We need the plate that identifies an industrial robot arm: type, serial number, supply, payload and mass. It goes on the flat side of the base's rear box, which is painted cast iron. The free flat area there is 90 mm long and 110 mm high. Don't drill the wall, because there is wiring behind it.

The text is ten lines of up to 30 characters. Letters are 3 mm high with 2 mm between lines, and each character takes 2.2 mm. The arm is a rental unit: it gets coolant mist, frequent wiping and knocks during transport, and the plate must stay readable for its whole life. We build 1,000 arms a year with one plate each.

The text sets the size. Ten lines of 3 mm and nine gaps of 2 mm take 48 mm, and 5 mm of margin above and below makes 58 mm. Thirty characters take 66 mm, and 5 mm at each side makes 76 mm. Both fit the flat area.

The plate is 5052 aluminium, 1 mm thick, cut by laser, tumbled and anodised. It doesn't rust in coolant mist, and the anodised face stands wiping better than bare metal.

Without its text the plate would be a blank that identifies nothing, and ink on top of the finished face would wear off under the wiping and the coolant. So the ten lines, with each arm's own serial number, are printed in black dye into the open pores of the anodised layer, which is then sealed over them. The layer is 20 µm thick, to take enough dye for a dark letter. The printing comes between anodising and sealing, so the anodiser needs the list of serial numbers with each batch.

It has no holes, since the wall can't be drilled; the whole back is a bonding face. The corners have a 4 mm radius, so that a rag or a strap doesn't catch on a point and peel the plate off.

The part in FreeCAD (millimetres):

```python
"""Rating plate."""

import FreeCAD as App
import Part
from FreeCAD import Vector

RATING_SIZE = (76, 58, 1)  # the text is printed into the anodised layer before sealing, and has no depth
CORNER_RADIUS = 4

wide, high, thick = RATING_SIZE
plate = Part.makeBox(wide, high, thick, Vector(-wide / 2, -high / 2, 0))
corners = [
    e for e in plate.Edges
    if abs(e.Vertexes[0].Z - e.Vertexes[-1].Z) > thick / 2
]

result = plate.makeFillet(CORNER_RADIUS, corners)
Part.show(result)
```
